In this lift the screw stands still and the nut turns. The sleeve joins the ball nut to its bearings; we need 20 a year.

Heights are from the underside of the lower bearing. Two 6005 bearings (25 × 47 × 12 mm, inner rings 32 mm outside) stand from 0 to 24 mm. A self-locking M25 × 1.5 nut, 10 mm high, clamps their inner rings from above. The carriage plate fills 0 to −10 mm, with a 38 mm hole. The ball nut and its chain wheel come up from below to a flat face at −17 mm, with four M4 screws on a 33 mm circle. The nut's 24 mm body rises 9 mm past that face and must be centred. The 12 mm screw passes through everything. The carriage presses down through the bearings with up to 2,000 N, in humid air.

Everything here has to run true about one axis, so it is a single turned piece, in 303 stainless because fitted seats can't carry a thick coating.

The bearing seat is 25.01 mm and stops at 23.5 mm, half a millimetre short of the pair, so the lock nut presses on the rings and not on the sleeve. A relief groove leads into the thread. The rings rest on a 28.2 mm shoulder, clear of their 32 mm rims. The lower ring's corner is rounded by 0.6 to 1 mm, so the carriage's 2,000 N bears on only 85 to 52 mm². That is 38 MPa at most, and 303 yields above 200.

Below the plate the sleeve widens to a 42 mm flange, 6 mm thick, with four M4 threads. It runs 1 mm under the plate. A 24.04 mm socket, 10 mm deep, centres the nut's body with 1 mm to spare at its end. Above that the bore is 14 mm, which clears the screw by 1 mm all round and leaves 4.2 mm of wall at the groove.

The part in CadQuery (millimetres):

```python
"""Nut sleeve."""

import cadquery as cq

PLATE_T = 10
NUT_PCD = 33

NUT_BEARING = (6005, 25, 47, 12, 32)
PAIR_L = 2 * NUT_BEARING[3]
SLEEVE_FACE = -PLATE_T - 7
SLEEVE_TOP = PAIR_L + 13
# (radius, z) corners
SLEEVE_OUTLINE = [(12.02, SLEEVE_FACE), (21, SLEEVE_FACE), (21, -PLATE_T - 1), (14.1, -PLATE_T - 1), (14.1, 0), (12.505, 0), (12.505, PAIR_L - 0.5), (11.2, PAIR_L - 0.5),
                  (11.2, PAIR_L + 2.5), (12.5, PAIR_L + 2.5), (12.5, SLEEVE_TOP - 1.2), (11.3, SLEEVE_TOP), (7, SLEEVE_TOP), (7, -7), (12.02, -7)]
SLEEVE_TAP = 4  # Threads are plain, at their major diameter.

result = (
    cq.Workplane("XZ")
    .polyline(SLEEVE_OUTLINE)
    .close()
    .revolve(360, (0, 0, 0), (0, 1, 0))
    .faces("<Z")
    .workplane(origin=(0, 0, SLEEVE_FACE))
    .polarArray(NUT_PCD / 2, 45, 360, 4)
    .hole(SLEEVE_TAP)
)
```
